The roof of an outdoor cat house is a thin plywood deck that needs stiffening along its rear eave. Measure forward from the deck's rear edge.

- The deck is 606 mm wide and 6 mm thick. This part lies beneath it.
- The rear wall's top supports the roof from 33 to 53 mm.
- A cleat 25 mm wide, from 54 to 79 mm, hangs beneath and locates the roof inside the wall. Screws of 3.5 x 40 mm come down through the deck into it, 66 mm from the edge, at mid-width and 190 mm to each side. They need at least 20 mm of bite.
- Roofing felt folds round the eave and 18 mm under it, and is stapled there from below with 15 mm staples.
- Loads: a 150 N cat on the eave; lifting the house by the eave.
- 10,000 a year.

The width adds up from what lies beneath: 33 mm of overhang, 20 mm of wall and 25 mm of cleat. I make it 80 mm, so one flat spruce board backs all three and the cleat has a full face to be glued to.

At 12 mm thick, with the 6 mm deck, it makes an eave of 18 mm. The 40 mm screws then still bite 22 mm into the cleat, and the staples' legs have wood to hold in. A thicker batten would soon use up the 2 mm to spare in that bite.

The board runs the deck's full 606 mm, with its grain along the eave. Three 4 mm clearance holes, 66 mm from the rear edge, let the screws pass freely and draw the cleat up tight. It needs only sawing and drilling: the edges stay square, and the roof's fall comes from the walls.

The part in CadQuery (millimetres):

```python
"""Rear batten. x = y = 0 is the middle of the deck and z = 0 the batten's underside; the deck's rear edge is at y = 294, and forward is -Y."""

from math import cos, radians
import cadquery as cq

DEPTH = 520
SLOPE = 5
THICK = 20
SIDE = DEPTH - 2 * THICK                           # width of a side frame
ROOF_W = 606
ROOF_D = 588
BATTEN_T = 12
EAVE = 80
ROOF_CLEAT_W = 25
ROOF_FIT = 0.5
ROOF_CLEAT_Y = {-1: (ROOF_CLEAT_W - SIDE) / 2, 1: (SIDE - ROOF_CLEAT_W) / 2 - ROOF_FIT}
ROOF_SCREW_X = (-190, 0, 190)                      # screws down through the deck into the cleats
WALL_SCREW = (3.5, 40)
DRILLS = {4: (3, 4.5), 3.5: (2.5, 4), 3: (2, 3.5), 2.9: (2, 3.5)}


def roof_screws(end):
    return [(x, ROOF_CLEAT_Y[end] / cos(radians(SLOPE))) for x in ROOF_SCREW_X]


end = 1

result = (
    cq.Workplane("XY")
    .box(ROOF_W, EAVE, BATTEN_T, centered=(True, True, False))
    .translate((0, end * (ROOF_D - EAVE) / 2, 0))
    .faces(">Z")
    .workplane(origin=(0, 0, 0))
    .pushPoints(roof_screws(end))
    .hole(DRILLS[WALL_SCREW[0]][1])
)
```
